Background: a robotic mower's blades spin under a motor cup that rises and falls. This part covers them from above and the sides. Datum: disc axis and blade plane; y to the rear.

- Blade tips at 90 mm radius. The disc rises to 13 mm, its hub (38 mm wide) to 20 mm, the hub's boss (18 mm) to 24 mm; the shaft above is 10 mm.
- Cup: flat underside at 32 mm, 49 mm across. Three M4 threads on a 15.5 mm radius at 60, 180 and 300°; three screw heads 8 mm wide and 3.1 mm high between them.
- A rubber collar 2.4 mm thick and 4 mm high round the cup, with a 1.2 mm lip under it, must be squeezed to 1.9 mm.
- Each front caster sweeps a 76 mm radius round x ±109, y −140. A wall stands at y 104, the front of a battery box whose floor is 52 mm above the ground. The mower's tail is at y 303. The blades run 20 to 60 mm above the ground.
- Standing grass must reach the blades from the front; feet must be kept off at the sides.
- 30,000 a year.

I mould the guard in PP, which takes knocks from stones and sheds wet grass. Walls are 2.5 mm thick.

The roof's underside is at 17 mm, 4 mm above the disc. A neck rises from it round the hub to the cup. There a pocket 52.8 mm across squeezes the rubber collar to 1.9 mm, so the guard's three screws also clamp the seal. The other three holes are 8.6 mm wide and clear the motor's screw heads.

At the sides the skirt comes down 4 mm past the blades and stands at least 12 mm outside their tips. Toward the front it ramps up to 3 mm above them, which lets grass stand until it is cut. The front corners are cut back to pass the casters' sweep by about 5 mm. The rear is open, and the blade tips pass up to 15 mm behind the roof's edge, under the chassis. The wall behind doesn't close it: at the lowest cut its foot is 32 mm above the blades. What keeps feet off there is reach, since the tips lie 213 mm in from the mower's tail, under a floor 52 mm high. That is still to be tried with a test foot at the lowest cut.

Eight ribs stiffen the roof. The sides lean 10°, so the guard leaves its mould easily.

The part in CadQuery (millimetres):

```python
"""Guard."""

import math
import cadquery as cq


def polar(radius, degrees, centre=(0, 0)):
    return centre[0] + radius * math.cos(math.radians(degrees)), centre[1] + radius * math.sin(math.radians(degrees))


def circle_of(radius, count, start=0, centre=(0, 0)):
    return [polar(radius, start + 360 * k / count, centre) for k in range(count)]


LEAD_IN = 0.5  # the chamfer at the mouth of a seat and on what enters it
CLEAR = {3: 3.4, 3.5: 4, 4: 4.6, 4.2: 4.8}  # holes that screws pass, by the screw's size
GUARD = [(40, -91, 48), (62, -69, 24), (92, -60, 10), (108, 0, 130), (93, 88, 4), (52, 78, 60)]  # left half, about the disc's axis
GUARD_Z, GUARD_EDGE_Z, GUARD_WALL, GUARD_RIBS, GUARD_NECK, GUARD_DRAFT = 17, 3, 2.5, 8, 3.5, 10
GUARD_SKIRT_Z, GUARD_SKIRT_Y = -4, (-56, -46)  # its sides come down past the blades, behind a ramp between these y
GUARD_UNDER = [(-200, -60), (200, -60), (200, GUARD_SKIRT_Z), (GUARD_SKIRT_Y[1], GUARD_SKIRT_Z), (GUARD_SKIRT_Y[0], GUARD_EDGE_Z), (-200, GUARD_EDGE_Z)]
CUP_Z = 32
CUP_BORE = 44
MOTOR_SCREWS = circle_of(15.5, 6)
COLLAR_GAP = 1.9
COLLAR_H = (4, 5)
BELLOWS_LIP = 1.2
CUP_R = CUP_BORE / 2 + 2.5


def tan(degrees):
    return math.tan(math.radians(degrees))


def rounded(corners, inset=0):
    """For corners (u, v) or (u, v, radius) that run anticlockwise, moved in by inset: where each rounding starts, peaks and ends."""
    points, arcs = [cq.Vector(c[0], c[1]) for c in corners], []
    for k, corner in enumerate(corners):
        a, b = (points[k - 1] - points[k]).normalized(), (points[(k + 1) % len(points)] - points[k]).normalized()
        half, way = math.acos(a.dot(b)) / 2, math.copysign(1, b.cross(a).z)
        middle = (a + b).normalized()
        tip = points[k] + middle * (way * inset / math.sin(half))
        radius = max(corner[2] - way * inset, 0.5) if corner[2:] else 0
        arc = (tip + a * (radius / math.tan(half)), tip + middle * (radius / math.sin(half) - radius), tip + b * (radius / math.tan(half))) if radius else (tip,)
        arcs.append([(p.x, p.y) for p in arc])
    return arcs


def outline(corners, z, inset=0):
    """The closed wire through such corners."""
    arcs = rounded(corners, inset)
    path = cq.Workplane("XY", origin=(0, 0, z)).moveTo(*arcs[0][0])
    for arc, following in zip(arcs, arcs[1:] + arcs[:1]):
        if arc[1:]:
            path = path.threePointArc(arc[1], arc[2])
        path = path.lineTo(*following[0])
    return path.close().val()


def whole(half):
    """Corners of the left half, front to rear, completed by those of the right."""
    return [*half, *((-c[0], *c[1:]) for c in half[::-1] if c[0])]


def oblong(width, length, at=(0, 0)):
    """Corners of a rectangle."""
    return [(at[0] + i * width / 2, at[1] + j * length / 2) for i, j in ((1, -1), (1, 1), (-1, 1), (-1, -1))]


def drafted(corners, start, end, draft=1, inset=0):
    """The prism on an outline from start to end, where it is smaller by the draft."""
    ends = [outline(corners, z, inset + abs(z - start) * tan(draft)) for z in (start, end)]
    return cq.Workplane(obj=cq.Solid.makeLoft(ends, True))


def peg(at, start, end, d, draft=1):
    """A boss, or the pin that cores a hole: d across at start, thinner by the draft toward end."""
    length = end - start
    return cq.Workplane(obj=cq.Solid.makeCone(d / 2, d / 2 - length * tan(draft), length, cq.Vector(at[0], at[1], start)))


def guard_opening():
    return drafted(oblong(2 * GUARD[-2][0] - 10, 30, at=(0, GUARD[-1][1] + 8)), GUARD_SKIRT_Z - 1, GUARD_Z, 2)


def make_guard():
    """A roof over the blades with a skirt down each side; its front rim lets the grass in, and its rear is open."""
    corners, top, flare = whole(GUARD), GUARD_Z + GUARD_WALL, (GUARD_EDGE_Z - GUARD_SKIRT_Z) * tan(GUARD_DRAFT)
    pocket, brim = CUP_R + COLLAR_GAP, CUP_Z + COLLAR_H[0]

    guard = drafted(corners, GUARD_SKIRT_Z, top, GUARD_DRAFT, -flare).union(peg((0, 0), top, brim, 60, 4))
    rib = drafted(oblong(48, 2, at=(52, 0)), top - 1, top + 4, 0.6)
    for k in range(GUARD_RIBS):
        guard = guard.union(rib.rotate((0, 0, 0), (0, 0, 1), 360 * k / GUARD_RIBS))

    guard = (
        guard
        .cut(drafted(corners, GUARD_SKIRT_Z, GUARD_Z, GUARD_DRAFT, GUARD_WALL - flare))
        .cut(peg((0, 0), GUARD_Z, CUP_Z - GUARD_NECK, 55, 4))
        .cut(guard_opening())
        .cut(cq.Workplane("YZ").polyline(GUARD_UNDER).close().extrude(300, both=True))
    )

    # this pocket squeezes the bellows' collar on to the cup
    guard = guard.cut(
        cq.Workplane("XZ")
        .polyline([(0, CUP_Z), (20.5, CUP_Z), (20.5, CUP_Z - BELLOWS_LIP), (pocket - 0.05, CUP_Z - BELLOWS_LIP), (pocket + 0.05, brim - 1),
            (pocket + LEAD_IN, brim), (0, brim)])
        .close()
        .revolve(360, (0, 0, 0), (0, 1, 0))
    )

    guard = guard.cut(peg((0, 0), CUP_Z - GUARD_NECK, CUP_Z, 13))
    for k, at in enumerate(MOTOR_SCREWS):
        guard = guard.cut(peg(at, CUP_Z - GUARD_NECK, CUP_Z, CLEAR[4] if k % 2 else 8.6))
    return guard


result = make_guard()
```
